This is the body of a cart's drive wheel, on which a 40 mm wide polyurethane rubber tread of 96 mm bore is cured. Measured outward from the wheel's inner face, the axle has a 26 mm shoulder at 11 mm and then a 20 mm seat with a 6 mm wide key, 18 mm long, standing 2.5 mm proud; a 40 mm cap with a 19.8 mm pilot, 3 mm long, clamps the wheel from outside at 40 mm. The bearing housing, 50 mm across, reaches 9 mm into the wheel from the inner side so that the load stays close to the bearing. It carries 1,500 N and 20 N m at peak on dusty indoor floors, and we need 800 a year.

The bearing housing decides the shape. The inner side is hollowed to 80 mm across and 11 mm deep, which leaves 2 mm in front of the housing and lets the wheel sit close to its bearing.

That leaves an 8 mm rim, an 8 mm web and a 44 mm hub. The hub runs from the axle's shoulder out to the cap, 29 mm long, so the cap's screw clamps it end to end. The key presses on its side with 2,000 N over 12 × 2.5 mm, or 67 MPa, which S235 bears. The outer side is hollowed round the hub too, to save weight, and the corners at the web have 1.5 mm radii.

The rim is a plain 96 mm cylinder, since the tread is bonded on. Rim, inner recess and bore are turned in one chucking so that the tread runs true to the axle. The outer recess is milled and the keyway broached. At 800 a year I avoid paying for a casting pattern.

The part in FreeCAD (millimetres):

```python
"""Wheel core. Origin in the wheel's inner face."""

import FreeCAD as App
import Part
from FreeCAD import Vector

LEAD = 0.5  # lead-in chamfer
WHEEL_W = 40
RIM_D, RIM_BORE, HUB_D = 96, 80, 44
HUB_FROM, WEB_TO, WEB_R = 11, 19, 1.5  # from the wheel's inner face
AXLE_D = 20
WHEEL_KEY = (6, 18, 3.5, 2.8, 143.5)


def rims(part, *where):
    """The circular edges of a round piece, each given as (diameter, z)."""
    return [e for e in part.Edges if isinstance(e.Curve, Part.Circle)
            and any(abs(2 * e.Curve.Radius - d) < 1e-3 and (e.Curve.Center - Vector(0, 0, z)).Length < 1e-3
                    for d, z in where)]


def half_section(*points):
    """A round piece's half section in the XZ plane, from (diameter, z) points."""
    corners = [Vector(d / 2, 0, z) for d, z in points]
    return Part.Face(Part.makePolygon(corners + corners[:1]))


def keyway(key, bore, length):
    """The cutter of a hub's keyway, toward +x."""
    return Part.makeBox(bore / 2 + key[3], key[0], length, Vector(0, -key[0] / 2, 0))


core = half_section(
    (AXLE_D, HUB_FROM), (RIM_BORE, HUB_FROM), (RIM_BORE, 0), (RIM_D, 0),
    (RIM_D, WHEEL_W), (RIM_BORE, WHEEL_W), (RIM_BORE, WEB_TO), (HUB_D, WEB_TO), (HUB_D, WHEEL_W), (AXLE_D, WHEEL_W),
).revolve(Vector(0, 0, 0), Vector(0, 0, 1), 360)
core = core.makeFillet(WEB_R, rims(core, (RIM_BORE, HUB_FROM), (RIM_BORE, WEB_TO), (HUB_D, WEB_TO)))
core = core.makeChamfer(LEAD, rims(
    core, (AXLE_D, HUB_FROM), (AXLE_D, WHEEL_W), (HUB_D, WHEEL_W), (RIM_BORE, 0), (RIM_BORE, WHEEL_W)))
core = core.cut(keyway(WHEEL_KEY, AXLE_D, WHEEL_W))

result = core
Part.show(result)
```
